Design the holder for a position switch that rides on a robot's carriage and reads steel cams on the side of a fixed beam.

Distances are from the track's centre plane, heights from the top of the carriage plate:
- The cams' faces lie at 245 mm. The switch is 52 mm deep, 60 mm wide and 70 mm high, and must sense across 3 mm; its range is 5 mm.
- The switch's centre is 271 mm high. Two M6 threads in its back lie 22 mm above and below that.
- The plate has two M8 threads at 348 mm, 32 mm apart along the track, and ends at 415 mm.
- A rail's edge passes at 275 mm, between heights 86 and 121 mm.
- A knock of 100 N on the switch must not push it into a cam.
- Screws are reached from outside. 12 a year.

One bent strip does this job: an upright for the switch and a foot for the plate. The upright's face stands at 300 mm, so the switch ends 3 mm from the cams and the post clears the rail by 25 mm. The foot points outward, 70 mm long, which puts its screws where a key can reach them.

Thickness follows from the knock. At 271 mm height, 100 N bends a 60 mm wide strip of 8 mm by 1.2 mm, inside the 3 mm gap. A 5 mm strip would give 5 mm and hit the cam.

The blank is laser-cut from S355 with two slots in the foot and two 6.6 mm holes in the upright, then folded once round a 12 mm inner radius and painted. The upright ends at 310 mm, just above the switch.

The slots set the gap to the cams. A fold that is half a degree out moves the switch by 2.4 mm, which would leave a gap of 0.6 mm or 5.4 mm, and round 9 mm holes would give only 0.5 mm of play. The slots are 9 mm wide and 19 mm long across the track, with washers under the screw heads. They let the foot move 5 mm either way, and the gap is set to 3 mm with a feeler gauge. With the foot fully in, the post still clears the rail by 20 mm. Two M8 screws, tightened to some 15 kN each, hold the foot by friction with about 3 kN, so the knock can't slide it.

CAD program (OpenSCAD, mm):

```openscad
// Switch post. x runs outward from the upright's inner face, which stands 300 mm from the track's centre plane; z runs up from the top of the carriage plate.

$fn = 96;

// ISO 273, medium
CLEAR_M6 = 6.6;
CLEAR_M8 = 9;
CAM_Z = 4020;
BASE_Z = 3690;
CARRIAGE_T = 59;
POST = [70, 60, 310];
POST_T = 8;
POST_SCREWS = [[48, -16], [48, 16]];
GAP_SHIFT = 5;  // the foot moves so far either way, to set the gap to the cams
SWITCH_SCREWS = [[-22, 0], [22, 0]];  // (z, y) from the switch's centre
SWITCH_Z = CAM_Z - BASE_Z - CARRIAGE_T;
eps = 0.01;

function arc(centre, r, from, to, steps = $fn / 4) =
    [for (i = [0:steps])
        let (a = from + (to - from) * i / steps)
        centre + r * [cos(a), sin(a)]];

// A strip bent through a right angle, its outer corner at the origin and its inner radius 1.5 t.
module angle_section(legs, t) {
    centre = [2.5 * t, 2.5 * t];
    polygon(concat(
        [[legs[0], 0], [legs[0], t]],
        arc(centre, 1.5 * t, 270, 180),
        [[t, legs[1]], [0, legs[1]]],
        arc(centre, 2.5 * t, 180, 270)
    ));
}

module slot(length, d) {
    hull()
        for (x = [-length / 2, length / 2])
            translate([x, 0]) circle(d = d);
}

foot = POST[0];
width = POST[1];
height = POST[2];

difference() {
    rotate([90, 0, 0])
        linear_extrude(height = width, center = true)
            angle_section([foot, height], POST_T);

    for (p = POST_SCREWS)
        translate([p[0], p[1], -eps])
            linear_extrude(height = POST_T + 2 * eps)
                slot(2 * GAP_SHIFT, CLEAR_M8);

    for (p = SWITCH_SCREWS)
        translate([-eps, p[1], SWITCH_Z + p[0]])
            rotate([0, 90, 0])
                cylinder(d = CLEAR_M6, h = POST_T + 2 * eps);
}
```
